A robot's forearm rolls on an aluminium shaft, too soft for a rubber seal to run on. A separate ring on this shaft gives the seal its running surface.

Datum: the front face of the ball bearing behind the ring.

- Shaft: 65 mm across.
- Seal: DIN 3760, 70 × 85 × 8, filling 2 to 10 mm from the datum, with its lip at about 3.5 mm. It is pushed on from the front, after the ring.
- The forearm's rear face lies at 12 mm and turns with the shaft.
- Motion: to and fro through 380°, at up to 410°/s.
- Some dust outside, grease inside. The surface must not pump either of them past the lip.
- Quantity: 600 a year.

The lip needs a hard, smooth track, and only 2.5 mm of wall is left between shaft and seal. C45 can be turned to that and hardened to 55 HRC, so trapped dust doesn't wear a groove.

The track is then plunge ground to 70 mm. Plunging leaves no spiral marks; a spiral would carry grease or dust under the lip whenever the shaft turns the right way. Rubbing speed is low, π × 0.07 m × 410/360 = 0.25 m/s, so heat is no concern.

The ring is 11.8 mm long and stops 0.2 mm short of the forearm, which therefore seats on the shaft and not on the ring. The front 3.3 mm fall away by 1.2 mm in radius, a 20° cone that spreads the lip as the seal is pushed on. The full diameter ends at 8.5 mm, well past the lip.

The bore has 0.02 mm over the shaft's nominal size, which leaves a thin gap for bonding.

CAD program (CadQuery, mm):

```python
"""A4 seal ring."""

import cadquery as cq

FIT = 0.02  # a spigot is so much smaller than its seat

A4_BEARING = (65, 85, 10)
A4_SEAL_BORE = 70
SEAL_RING_LENGTH, SEAL_RING_CONE = 11.8, (1.2, 3.3)


def seal_ring_profile():
    """The hardened, ground track for a DIN 3760 shaft seal, with its 20 degree lead-in."""
    bore, r, (drop, run) = A4_BEARING[0] / 2 + FIT / 2, A4_SEAL_BORE / 2, SEAL_RING_CONE
    return [(bore, 0), (r, 0), (r, SEAL_RING_LENGTH - run), (r - drop, SEAL_RING_LENGTH), (bore, SEAL_RING_LENGTH)]


result = cq.Workplane("XZ").polyline(seal_ring_profile()).close().revolve(360, (0, 0), (0, 1))
```
